This fitting brings fuel into a carburettor and carries the main needle that meters it. Heights count from the axis of the jet below.

- Plastic body: M5 × 0.8 thread from 3.5 to 15 mm, where its top face lies.
- The jet has a fuel groove 3 mm wide, with its floor at 2.5 mm and its rim at 3.5 mm. The fitting should also lock the jet there.
- Inlet ring: 5.5 mm wide, 5.1 mm bore. It goes on the top face between two fibre washers (5.1 × 7.5 × 0.5 mm, squeezed to 0.4) and must be free to point any way.
- Main needle: M3 × 0.5, with a 1:10 taper that closes a 1.2 mm hole. Its 4.1 mm head carries a 2.5 × 1 mm O-ring in a groove of 2.6 mm root diameter and ends at 34 mm.
- Fuel at about 0.2 bar, vibration; adjusted by screwdriver.
- 20,000 a year.

The fitting is a hollow bolt: it clamps the inlet ring, passes fuel through its own middle and holds the needle on the same axis as its seat. It is turned from C360 brass, with a 7 mm hexagon for the spanner.

Under the hexagon the shank is necked to 4 mm, which gives fuel a path round it at any angle of the ring. A 1.2 mm cross hole leads inside. The needle's seat is a 1.2 mm hole, 3 mm long, with its edge at 15.5 mm. From there a 1.6 mm bore runs down to the jet.

The 2.8 mm nose ends at 2.8 mm, so it stands 0.7 mm deep in the jet's groove with 0.1 mm a side. Above, about 10 mm of M5 thread spreads the load in the plastic.

The M3 thread sits above the seat. Beyond it a 4.2 mm bore squeezes the O-ring by 20%, which seals the needle and holds its setting.

The part in OpenSCAD (millimetres):

```openscad
// Needle holder.

$fn = 96;

lead_in = 0.3;  // chamfer where the needle's O-ring enters its bore
washer_t = 0.5;
needle_boss = 15;
needle_bore = 4.2;
needle_thread = [3, 0.5];
holder_thread = [5, 0.8];
banjo_w = 5.5;
orifice = 1.2;
holder_af = 7;
holder_top = 34;
seat_z = 15.5;
washer_gap = 0.8 * washer_t;  // the holder squeezes both fibre washers
banjo_z = needle_boss + washer_gap + banjo_w / 2;
hex_z = needle_boss + 2 * washer_gap + banjo_w;
hex_h = 4;
eps = 0.01;

// Revolves a profile of [diameter, z] points about the z axis.
module turned(profile) {
    rotate_extrude()
        polygon(concat(
            [[0, profile[0][1]]],
            [for (p = profile) [p[0] / 2, p[1]]],
            [[0, profile[len(profile) - 1][1]]]
        ));
}

// The profile of a plain length.
function rod(d, z0, z1) = [[d, z0], [d, z1]];

function groove(d, root, z0, z1) = [[d, z0], [root, z0], [root, z1], [d, z1]];

// The upper end of a bore, with its lead-in.
function eased(d, z) = [[d, z - lead_in], [d + 2 * lead_in, z]];

gallery_d = 5;
gallery_w = 3;
holder_foot = gallery_d / 2 + 0.3;  // the holder's nose stands in the gallery and locks the jet in
holder_thread_z = 4.2;
holder_bore = 1.6;
holder_joint = hex_z + hex_h / 2;  // shank and tube meet inside the hex
holder_shank = concat(
    rod(gallery_w - 0.2, holder_foot, holder_thread_z),
    [[holder_thread[0] - 1.2, holder_thread_z], [holder_thread[0], holder_thread_z + 0.6]],
    groove(holder_thread[0], 4, needle_boss + 1, hex_z - 1),
    [[holder_thread[0], holder_joint]]
);
holder_tube = [[6.2, holder_joint], [6.2, holder_top - 0.3], [5.6, holder_top]];
holder_steps = [hex_z, holder_top - 6.5];
holder_inside = concat(
    rod(holder_bore, holder_foot - eps, seat_z - 3),
    rod(orifice, seat_z - 3, seat_z),
    rod(2.5, seat_z, holder_steps[0]),
    rod(needle_thread[0], holder_steps[0], holder_steps[1]),
    [[needle_bore, holder_steps[1]]],
    eased(needle_bore, holder_top),
    [[needle_bore + 2 * lead_in, holder_top + eps]]
);

// Opens one side of the holder only.
module cross_hole() {
    translate([0, 0, banjo_z])
        rotate([-90, 0, 0])
            cylinder(d = orifice, h = holder_af);
}

module holder() {
    difference() {
        union() {
            translate([0, 0, hex_z])
                cylinder(d = holder_af / cos(30), h = hex_h, $fn = 6);
            turned(concat(holder_shank, holder_tube));
        }
        turned(holder_inside);
        cross_hole();
    }
}

holder();
```
